A robot's forearm is an open cast beam, closed by a cast cover that also stiffens it. This part seals the two to IP54 without letting them shift.

Datum: wrist axis; y rearward, z up, in mm.

- Joint outline: an arc of radius 68 about (0, 0), then (110, −40), (248, −19), (280, −22), (400, −55), (510, −60), (510, 143), (420, 146), (330, 140), (215, 123), with rounded corners.
- The beam's wall is 7 thick, with 14 mm square screw bosses inside it.
- M5 screws: (−43, 43), (−43, −43), (70, 77), (190, 108), (290, 127), (388, 137), (502, 36), (498, −49), (395, −45), (290, −17), (190, −20), (70, −42).
- 6 mm dowels, pressed into the beam and fitted in the cover, which keep the two from shifting: (130, −27), (340, 132).
- With the screws tight, the faces are 0.4 apart.
- Belts run inside; keep the middle open.
- 400 a year.

The two dowels keep the cover from sliding on the beam. Along the rest of the joint the load passes through the rubber, and thick rubber would give in shear and lose part of the stiffness the cover is there to add. Both faces are milled, so there is little unevenness to fill. I use EPDM only 0.5 mm thick, which the screws close to 0.4 mm, a squeeze of 20%.

It is die-cut as one closed band. The outside follows the joint. The inside runs 14.5 mm further in, because the wall alone, at 7 mm, has no room for a screw hole. The hole centres lie 7 to 10 mm inside the outline, so this width leaves rubber on the inner side of every hole. The tightest is at (70, 77), with about 1.5 mm.

All fourteen holes are 6 mm. They pass the M5 screws freely and fit the dowels closely, so the two dowels place the band. Away from them the limp rubber would sag on the upright face, so the screws are first put through the cover and the band, and carry it while the cover goes on.

The part in build123d (millimetres):

```python
"""Forearm gasket, drawn flat: x and y here are the brief's y and z, from the wrist axis; z is the thickness."""

import math
from collections import namedtuple
from build123d import *

Round = namedtuple("Round", "u v r")  # in an outline: an arc about this centre; (u, v, r) is a corner with that radius


def polar(r, angle, centre=(0, 0)):
    return (centre[0] + r * math.cos(math.radians(angle)), centre[1] + r * math.sin(math.radians(angle)))


def grid(us, vs):
    return [(u, v) for u in us for v in vs]


def rect(u0, u1, v0, v1, r=0):
    return [(u0, v0, r), (u1, v0, r), (u1, v1, r), (u0, v1, r)]


CLEAR = {3: 3.4, 4: 4.5, 5: 5.5, 6: 6.6, 8: 9, 10: 11, 12: 13.5}  # ISO 273 medium
GASKET = 1.5
THIN_GASKET = 0.5
BOX_WINDOW = rect(-88, 88, 34, 152, 10)
LID, LID_WINDOW, LID_SCREWS = rect(-64, 64, 164, 220, 5), rect(-48, 48, 175, 208, 8), grid((-57, 0, 57), (169.5, 214))
PANEL = rect(-106, 106, 18, 170, 6)
PANEL_SCREWS = grid((-97, 97), (27, 94, 161)) + grid((0,), (27, 161))
ARM_COVER, ARM_WINDOW, ARM_COVER_SCREWS = rect(-38, 50, 296, 446, 8), rect(-20, 32, 314, 428, 14), grid((-30, 42), (305, 371, 437))
ELBOW_COVER_ARC = Round(4, 214, 96)
ELBOW_COVER, ELBOW_RIM = [(153, 69, 8), (153, 132, 8), (143, 142, 4), (143, 186, 12), ELBOW_COVER_ARC, (5, 112, 6), (5, 69, 8)], 10
ELBOW_COVER_SCREWS = [(147, 75), (147, 128), (138, 184), (106, 229), (73, 273), (12, 305), (-54, 284), (-86, 226), (-76, 171), (-34, 131), (11, 75), (78, 74), (112, 74)]
BOX_COVER = rect(-200, -96, 162, 289, 6)
BOX_OPENING = rect(-184, -106, 178, 273, 12)
BOX_COVER_SCREWS = grid((-192, -104), (170, 281))
NOSE_R = 68
HUMP_REAR = 510
HUMP_TOP, BEAM_TOP = [(HUMP_REAR, 143, 12), (420, 146, 500), (330, 140, 300)], (215, 123, 200)  # y, z
SIDE = [Round(0, 0, NOSE_R), (110, -40, 100), (248, -19, 40), (280, -22, 40), (400, -55, 100), (HUMP_REAR, -60, 20), *HUMP_TOP, BEAM_TOP]
COVER_SCREWS = [polar(61, 135), polar(61, 225), (70, 77), (190, 108), (290, 127), (388, 137), (502, 36), (498, -49), (395, -45), (290, -17), (190, -20), (70, -42)]
COVER_DOWELS = [(130, -27), (340, 132)]
COVER_DOWEL = 6


def spot(axis, level, p=(0, 0)):
    """The point (u, v) of the plane square to an axis: u, v are y, z for X; x, z for Y; x, y for Z."""
    return Vector({"X": (level, p[0], p[1]), "Y": (p[0], level, p[1]), "Z": (p[0], p[1], level)}[axis[-1]])


def unit(way):
    return spot(way, -1 if way[0] == "-" else 1)


def corners(points, inset=0):
    """An outline as (start, middle or None, end) of each corner's arc, anticlockwise."""
    if sum(a[0] * b[1] - a[1] * b[0] for a, b in zip(points, points[1:] + points[:1])) < 0:
        points = points[::-1]
    lines = []
    for a, b in zip(points, points[1:] + points[:1]):
        ra, rb = (p.r if isinstance(p, Round) else 0 for p in (a, b))
        span = complex(b[0] - a[0], b[1] - a[1])
        lean = -math.asin((rb - ra) / abs(span))
        along = span / abs(span) * complex(math.cos(lean), math.sin(lean))
        lines.append((complex(a[0], a[1]) - 1j * along * (ra - inset), along))
    arcs = []
    for p, (p0, d0), (p1, d1) in zip(points, lines[-1:] + lines[:-1], lines):
        bend = math.atan2((d1 / d0).imag, (d1 / d0).real)
        if isinstance(p, Round):
            centre, r, bend = complex(p.u, p.v), p.r - inset, bend % math.tau
        else:
            tip = p0 + d0 * ((p1 - p0) / d1).imag / (d0 / d1).imag
            if len(p) < 3 or not p[2]:
                arcs.append((tip, None, tip))
                continue
            r = max(p[2] - inset, min(p[2], 3)) if bend > 0 else -p[2] - inset
            centre = tip - d0 * r * math.tan(bend / 2) + 1j * d0 * r
        arcs.append(tuple(centre - 1j * r * d0 * complex(math.cos(t), math.sin(t)) for t in (0, bend / 2, bend)))
    return arcs


def sketch(points, place, inset=0):
    arcs, edges = corners(points, inset), []
    at = lambda c: place((c.real, c.imag))
    for (a, middle, b), following in zip(arcs, arcs[1:] + arcs[:1]):
        if middle is not None:
            edges.append(Edge.make_three_point_arc(at(a), at(middle), at(b)))
        if abs(following[0] - b) > 1e-6:
            edges.append(Edge.make_line(at(b), at(following[0])))
    return Face(Wire(edges))


def prism(axis, points, start, end, inset=0, edge=(0, 0)):
    """An outline extruded along an axis; edge: the fillets at its start and its end."""
    face = sketch(points, lambda p: spot(axis, start, p), inset)
    solid = extrude(face, abs(end - start), spot(axis, end - start).normalized(), mode=Mode.PRIVATE).solid()
    for level, r in zip((start, end), edge):
        if r:
            solid = solid.fillet(r, [e for e in solid.edges() if all(abs((e @ t).dot(unit(axis)) - level) < 1e-4 for t in (0, 0.5, 1))])
    return solid


Gasket = namedtuple("Gasket", "outline opening inset hole screws thick", defaults=(GASKET,))
GASKETS = {
    "Panel gasket": Gasket(PANEL, BOX_WINDOW, 0, CLEAR[5], PANEL_SCREWS), "Lid gasket": Gasket(LID, LID_WINDOW, 0, CLEAR[4], LID_SCREWS), "Arm gasket": Gasket(ARM_COVER, ARM_WINDOW, 0, CLEAR[5], ARM_COVER_SCREWS),
    "Elbow gasket": Gasket(ELBOW_COVER, ELBOW_COVER, ELBOW_RIM + 2, CLEAR[4], ELBOW_COVER_SCREWS), "Box gasket": Gasket(BOX_COVER, BOX_OPENING, 0, CLEAR[4], BOX_COVER_SCREWS),
    "Forearm gasket": Gasket(SIDE, SIDE, 14.5, COVER_DOWEL, COVER_SCREWS + COVER_DOWELS, THIN_GASKET),
}
g = GASKETS["Forearm gasket"]

with BuildPart() as p:
    add(prism("Z", g.outline, 0, g.thick))
    add(prism("Z", g.opening, 0, g.thick, g.inset), mode=Mode.SUBTRACT)
    with Locations(*[(*at, g.thick) for at in g.screws]):
        Hole(g.hole / 2)

result = p.part
```
